On a rented pneumatic slide, the user sets how far the tool travels by moving a stop along each of two guide shafts.
- Shaft: 12 mm, hard chromed, plain. It is later drawn out through lined bushings, so it must not be marked.
- The stop bears on a rubber pad 22 mm across, centred on the shaft.
- It holds up to 206 N steadily and takes half of a 0.2 J blow each stroke.
- It must be loosened, moved and fixed again with one hand key, reached at right angles to the shaft from one side of the slide, many times over.
- Room: 18 mm from the shaft's axis all round, 14.1 mm along it from the pad's face.
- Dry indoor dust, rough handling. 6,000 a year for both shafts.

A set screw would raise a burr on the chrome, so the collar clamps all round. It is one piece, 27.5 across and 12.7 wide, so that no half can get lost.

A 1.2 mm slit runs from one side through the bore and on into the far wall, leaving a 3.75 mm hinge that lets the halves close.

One 10-32 x 7/16 socket screw crosses the slit 10 mm from the axis, its head in a counterbore. At 3 N m, beyond the drag of its locking patch, it pulls 3000 / (0.2 x 4.83) = 3,100 N. With friction 0.1 on two halves that holds at least 620 N, three times the steady load. Whether it holds the peak of the blow is to be tested.

Free-cutting steel turns, drills and taps quickly and stands repeated tightening. It is blackened, and both rims are rounded by 1 mm for the hands that set it.

The part in FreeCAD (millimetres):

```python
"""Stop collar. Slit toward -y, screw head toward +x, z = 0 at its middle: turned over, it serves the other shaft."""

import FreeCAD as App
import Part
from FreeCAD import Vector

EDGE = 0.3  # edge break and small lead-in
UNF_10 = (4.83, 0.794, 4.05)  # 10-32 UNF
SHAFT_D = 12
COLLAR_D = 27.5
COLLAR_W = 12.7
COLLAR_R = 1  # blends both rims
SLIT_W = 1.2
RELIEF_R = 10  # the relief cut opposite the slit ends here
CLAMP_Y = 10
CLAMP_SEAT_X = 5
CLAMP_CBORE = 8.7
CLAMP_CLEAR = 5.1


def turned(points, origin, axis):
    """A solid of revolution from the corners of its half profile."""
    profile = Part.Face(Part.makePolygon(points + points[:1]))
    return profile.revolve(origin, axis, 360)


collar = Part.makeCylinder(COLLAR_D / 2, COLLAR_W, Vector(0, 0, -COLLAR_W / 2))
rims = [e for e in collar.Edges if isinstance(e.Curve, Part.Circle)]
collar = collar.makeFillet(COLLAR_R, rims)

# shaft bore, chamfered at both ends
r, h = SHAFT_D / 2, COLLAR_W / 2
bore = turned(
    [
        Vector(0, 0, -h),
        Vector(0, r + EDGE, -h),
        Vector(0, r, -h + EDGE),
        Vector(0, r, h - EDGE),
        Vector(0, r + EDGE, h),
        Vector(0, 0, h),
    ],
    Vector(0, 0, 0),
    Vector(0, 0, 1),
)
collar = collar.cut(bore)

# slit and relief
slit = Part.makeBox(SLIT_W, COLLAR_D, COLLAR_W, Vector(-SLIT_W / 2, RELIEF_R - COLLAR_D, -COLLAR_W / 2))
collar = collar.cut(slit)

# clamp screw: thread, clearance and counterbore
end = COLLAR_D / 2
clamp = turned(
    [
        Vector(-end, -CLAMP_Y, 0),
        Vector(-end, -CLAMP_Y - UNF_10[0] / 2, 0),
        Vector(0, -CLAMP_Y - UNF_10[0] / 2, 0),
        Vector(0, -CLAMP_Y - CLAMP_CLEAR / 2, 0),
        Vector(CLAMP_SEAT_X, -CLAMP_Y - CLAMP_CLEAR / 2, 0),
        Vector(CLAMP_SEAT_X, -CLAMP_Y - CLAMP_CBORE / 2, 0),
        Vector(CLAMP_SEAT_X + end, -CLAMP_Y - CLAMP_CBORE / 2, 0),
        Vector(CLAMP_SEAT_X + end, -CLAMP_Y, 0),
    ],
    Vector(0, -CLAMP_Y, 0),
    Vector(1, 0, 0),
)
collar = collar.cut(clamp)

result = collar
Part.show(result)
```
